- The front half of a floor-length dress on a life-size waitress robot, seen from close by and touched by feet.
- Datum: the robot's axis on the floor; y points back. The back half meets it in the plane y = 0.
- Inside, castor wheels sweep to a radius of 243 mm, up to 50 mm high.
- Three brackets hold it, with upright faces at radius 246.5 mm, z 106 to 151. No fixing may show outside.
- Waist plate: 186 × 152 mm, with half-round ends, at z 884 to 888. The belt starts at z 888, 202 × 170 mm across.
- Forearms, 76 mm thick, pass in front at (±108, −117), z 823.
- Three sensors with M20 threads and 23 mm heads look squarely out at z 228, x −130, 0 and 130.
- Overall radius at most 265 mm.
- Mats are up to 10 mm thick.
- 150 a year; no costly moulds.

A large, thin, open shell in small numbers suits vacuum forming: one raised tool and ABS sheet, which also glues and paints well. The joint lies in the plane of the skirt's greatest width, so the half lifts straight off its tool.

The castors set the hem. With 250 mm outside and a 3 mm wall, the inside clears their sweep by 4 mm. The wall stays upright to z 160, so the brackets meet it squarely with half a millimetre for glue.

Above, it draws in to a half oval about 200 mm wide and 84 mm deep at the top. This gives the dress its waist, makes room for the forearms, and still clears the waist plate. The top edge ends 1.5 mm under the belt, which overhangs it slightly. The lower edge is 25 mm above the floor, well over the mats.

Sensor holes of 20.5 mm are drilled square to the surface, so the outer two look about 32° to the sides.

The model, in CadQuery:

```python
"""Skirt front."""

import math
import cadquery as cq

WALL = 3
SEAM = 0.16  # bond line between the skirt's two formed halves
HEM_Z = 25
HEM_R = 250
BELT_Z = (888, 940)
BELT_GAP = 1.5  # over the skirt's top edge
SKIRT = [(0, HEM_R, HEM_R, HEM_R, 2, 2), (80, HEM_R, HEM_R, HEM_R, 2, 2), (160, HEM_R, HEM_R, HEM_R, 2, 2), (270, 246, 246, 246, 2, 2),
         (380, 235, 232, 232, 2, 2), (470, 222, 215, 215, 2, 2), (560, 204, 193, 193, 2, 2), (645, 182, 167, 167, 2, 2),
         (730, 157, 137, 140, 2, 2), (800, 131, 109, 114, 2, 2), (855, 108, 89, 92, 2, 2), (888, 100, 84, 84, 2, 2), (915, 98, 82, 82, 2, 2)]
SONAR_HOLE = 20.5
SONAR_Z = 228
SONAR_X = (-130, 0, 130)


def fair(rows, measured):
    """A spline through the rows, straight where two are alike: row(t) for t from 0 to 1, spaced by the first `measured` columns."""
    steps = [math.dist(a[:measured], b[:measured]) for a, b in zip(rows, rows[1:])]
    rates = [[(v - u) / h for u, v in zip(a, b)] for a, b, h in zip(rows, rows[1:], steps)]
    slopes = [*rates, rates[-1]]
    for _ in range(20):
        for k in range(1, len(rows) - 1):
            g, h = steps[k - 1], steps[k]
            slopes[k] = [(h * (3 * p - before) + g * (3 * q - after)) / (2 * (g + h)) if p * q else 0
                         for p, q, before, after in zip(rates[k - 1], rates[k], slopes[k - 1], slopes[k + 1])]

    def row(t):
        s, k = t * sum(steps), 0
        while k < len(steps) - 1 and s > steps[k]:
            s, k = s - steps[k], k + 1
        u, h = s / steps[k], steps[k]
        return [(1 + 2 * u) * (1 - u) ** 2 * a + u * (1 - u) ** 2 * h * p + u * u * (3 - 2 * u) * b + u * u * (u - 1) * h * q
                for a, b, p, q in zip(rows[k], rows[k + 1], slopes[k], slopes[k + 1])]

    return row


def ring(points):
    edge = cq.Edge.makeSpline(points, periodic=True, parameters=list(range(len(points) + 1)))
    return cq.Wire.assembleEdges([edge])


class Skin:
    """The surface through the rows of SKIRT. Angles run from the front toward +x."""

    def __init__(self, rows):
        self.row = fair(rows, 2)

    def point(self, t, angle):
        z, width, front, back, full_front, full_back = self.row(t)
        s, c = math.sin(math.radians(angle)), math.cos(math.radians(angle))
        depth, full = (front, full_front) if c > 0 else (back, full_back)
        reach = (abs(s) ** full + abs(c) ** full) ** (-1 / full)
        return cq.Vector(width * reach * s, -depth * reach * c, z)

    def normal(self, t, angle):
        around = self.point(t, angle + 0.5) - self.point(t, angle - 0.5)
        up = self.point(t + 0.002, angle) - self.point(t - 0.002, angle)
        return around.cross(up).normalized()

    def level(self, z):
        t = 0.5
        for k in range(2, 24):
            t += math.copysign(0.5 ** k, z - self.row(t)[0])
        return t

    def plane(self, x, z):
        """The plane that touches the front at x, z; its normal points out."""
        t, angle = self.level(z), 0
        for k in range(1, 24):
            angle += math.copysign(90 * 0.5 ** k, x - self.point(t, angle).x)
        normal = self.normal(t, angle)
        return cq.Plane(self.point(t, angle), cq.Vector(0, 0, 1).cross(normal), normal)

    def body(self, inset=0, seam=180, count=20, around=24):
        """The solid that lies `inset` inside the surface; its end sections are level."""
        wires = []
        for k in range(count):
            t = k / (count - 1)
            angles = [seam + 360 * i / around for i in range(around)]
            spots = [(self.point(t, a), self.normal(t, a)) for a in angles]
            if 0 < k < count - 1:
                wires.append(ring([p - n * inset for p, n in spots]))
            else:
                wires.append(ring([p - cq.Vector(n.x, n.y, 0) * (inset / (1 - n.z ** 2)) for p, n in spots]))
        return cq.Workplane(obj=cq.Solid.makeLoft(wires))


skirt_skin = Skin(SKIRT)

front_half = (
    cq.Workplane("XY")
    .box(600, 300 - SEAM / 2, BELT_Z[0] - BELT_GAP - HEM_Z, centered=(True, False, False))
    .translate((0, -300, HEM_Z))
)

skirt = skirt_skin.body().intersect(front_half).cut(skirt_skin.body(WALL))

for x in SONAR_X:
    drill = (
        cq.Workplane(skirt_skin.plane(x, SONAR_Z))
        .workplane(offset=-WALL - 2)
        .circle(SONAR_HOLE / 2)
        .extrude(WALL + 3)
    )
    skirt = skirt.cut(drill)

result = skirt
```
